A floor robot charges through two metal faces on its underside; each robot has two, so we need 100,000 a year.

Each sits on a plastic pedestal about 30 by 25 mm. Take the middle of the pedestal's lower face as the origin, x across the robot, up into the robot as positive. The plastic is 2.4 mm thick there, with a hollow above it where a 1.3 mm lead arrives. Two slots, 1.06 by 6.3 mm, go through the plastic at x ±10.27, with their long side fore and aft. The robot's bottom skin is 0.46 mm below the pedestal's face, and the metal should end flush with it.

In the dock a sprung strip 7 mm wide presses up with about 1 N and wipes fore and aft. The robot may stop 8 mm off to either side and 6 mm off fore and aft. The current is up to 1.2 A at 24 V. Floors are damp at times, and dusty.

The face has to be wide enough for a robot that parks badly, and the current must get through the plastic. One stamped piece does both: a plate with two legs bent up through the slots.

I use brass 0.46 mm thick, so it ends flush with the skin, and plate it with nickel against damp and wear. The plate is 15 mm long, and flat over 19 mm of its 21 mm width. A 7 mm strip then lies fully on it up to 6 mm off centre to each side, and at 8 mm still with 5 mm of its width.

The legs are 6 mm wide and 9 mm high over the plate's face, with an inner bend of 0.5 mm. They stand about 6 mm proud inside the hollow, where a 1.6 mm hole takes the lead for soldering. Both legs have the hole, so the pad fits either way round. A leg's section is 2.8 mm², which gives only 0.43 A/mm². The pad is bonded to the pedestal.

CAD program (CadQuery, mm):

```python
"""Charging pad. The origin is the middle of the plate's lower face, 0.46 mm below the pedestal's face."""

import cadquery as cq

PAD = (21, 15)
PAD_T = 0.46
PAD_LEG, PAD_BEND_R = (6, 9), 0.5  # width and height of a pad's legs


def make_charging_pad():
    x, top = PAD[0] / 2, PAD_LEG[1]
    inside = (
        cq.Workplane("XY", origin=(0, 0, PAD_T))
        .box(PAD[0] - 2 * PAD_T, PAD_LEG[0], top, centered=(True, True, False))
        .edges("|Y and <Z")
        .fillet(PAD_BEND_R)
    )
    legs = (
        cq.Workplane("XY")
        .box(PAD[0], PAD_LEG[0], top, centered=(True, True, False))
        .edges("|Y and <Z")
        .fillet(PAD_BEND_R + PAD_T)
        .cut(inside)
    )
    plate = (
        cq.Workplane("XY")
        .box(PAD[0] - 2 * (PAD_BEND_R + PAD_T), PAD[1], PAD_T, centered=(True, True, False))
        .edges("|Z")
        .fillet(1)
    )
    holes = cq.Workplane("YZ").center(0, top - 2.2).circle(0.8).extrude(x, both=True)
    return legs.union(plate).cut(holes)


result = make_charging_pad()
```
